- Closes one end of the sheet cover that travels with a grinder's chuck, so that slurry can't get in over the drives.
- Datum: the cover's centre line and the lower edge of its side skirts. Inside, the cover is 400 mm wide and 75 high, in 2 mm stainless sheet, with inside bends of 2 mm.
- A bellows lies against the outer face. Its end frame is 400 x 75, with an opening 340 wide and 45 high.
- Two fixed plastic wear strips run through the opening along the whole travel. They are 6 mm wide, stand 151 mm to each side of the centre line, and their tops are at 44.7. The bellows rides on them; this part mustn't touch them.
- Travel 430 mm at up to 200 mm/s.
- Deionised water with silicon slurry.
- Two per machine, 120 a year.

This is a flat arch that fills the cover's end and leaves a gateway for the wear strips. It is laser-cut from 2 mm stainless 304, the same sheet as the cover, so the two can be welded along the top and both sides, and both stand the slurry. It needs no bend and no tool.

Outside it measures 400 x 75, the cover's inner section. The upper corners are rounded by 2 to lie in the cover's bends.

The opening is 340 wide, like the bellows' frame, but 47 high instead of 45. The soft bellows may ride on the strips with 0.3 of play. Steel edges would cut them, so this part passes 2.3 above. The bellows' frame in front covers the extra 2 mm, and no wider gap is open to the spray.

That leaves legs 30 wide and a bridge 28 high. The legs hang 16 mm outside the strips.

The model, in CadQuery:

```python
"""Cover end."""

import cadquery as cq

WET = 2  # stainless sheet
BELLOWS_W = 400
BELLOWS_H = 75
BELLOWS_FOLD = 30
COVER_END_RELIEF = 2


def arch(relief=0):
    """The outline of the bellows' end frame, with its opening made higher by relief."""
    x, inner, low = BELLOWS_W / 2, BELLOWS_W / 2 - BELLOWS_FOLD, BELLOWS_H - BELLOWS_FOLD + relief
    return [(x, 0), (x, BELLOWS_H), (-x, BELLOWS_H), (-x, 0), (-inner, 0), (-inner, low), (inner, low), (inner, 0)]


end = (
    cq.Workplane("XY")
    .polyline(arch(COVER_END_RELIEF))
    .close()
    .extrude(WET)
    .edges("|Z")
    .edges(">Y")
    .fillet(WET)
)

result = end
```
